- Connects the moving tip of a pressure gauge's tube to the tail of its toothed sector.
- The two pivots are parallel and nominally 13 mm apart. Each has a 3.12 mm journal, 1.2 mm long between its end faces.
- The tube is welded, so its tip scatters. The calibrator must be able to change the pivot distance by up to 2 mm, by hand, with the link in place, and it must then stay put.
- Load: up to 2 N along the line of pivots, when the sector is against its stop.
- Low friction matters; the tip's pivot moves less than 3 mm at full scale.
- The side away from the sector's arbor is open.
- Dry, inside a closed case. 40,000 a year.

A length that can be set and then stays put could come from a screw joint, but that adds pieces and play. Here the link itself bends: a half-circle bow of 6.5 mm radius joins the two eyes on the open side, and the calibrator squeezes or spreads it with pliers.

The bow is 1.6 mm wide in 0.8 mm 304. At 2 N its crown sees 2 × 6.5 / 0.341 in bending plus about 2 MPa of direct stress, together 40 MPa. Soft 304 yields near 210, so the gauge never changes the setting, while pliers do so easily.

The eyes are 6 mm across with 3.2 mm holes, reamed after stamping. That leaves 0.08 mm of play on the journals and 0.2 mm of end play on each side, so the link hangs freely.

The part in CadQuery (millimetres):

```python
"""Link. The bow is squeezed or spread, by up to 2 mm, to take up the scatter of the welded tube and set the linearity."""

import cadquery as cq

LINK_L, LINK_W, LINK_T, LINK_HOLE_D, LINK_BOW_W = 13, 6, 0.8, 3.2, 1.6

eyes = (
    cq.Workplane("XY")
    .pushPoints([(0, 0), (LINK_L, 0)])
    .circle(LINK_W / 2)
    .extrude(LINK_T)
)

link = (
    cq.Workplane("XY")
    .moveTo(-LINK_BOW_W / 2, 0)
    .threePointArc((LINK_L / 2, (LINK_L + LINK_BOW_W) / 2), (LINK_L + LINK_BOW_W / 2, 0))
    .lineTo(LINK_L - LINK_BOW_W / 2, 0)
    .threePointArc((LINK_L / 2, (LINK_L - LINK_BOW_W) / 2), (LINK_BOW_W / 2, 0))
    .close()
    .extrude(LINK_T)
    .union(eyes)
    .edges("|Z")
    .edges(cq.selectors.BoxSelector((-LINK_W, LINK_T, -LINK_T), (LINK_L + LINK_W, LINK_W / 2, 2 * LINK_T)))
    .fillet(LINK_T)
    .faces(">Z")
    .workplane(origin=(0, 0, 0))
    .pushPoints([(0, 0), (LINK_L, 0)])
    .hole(LINK_HOLE_D)
)

result = link
```
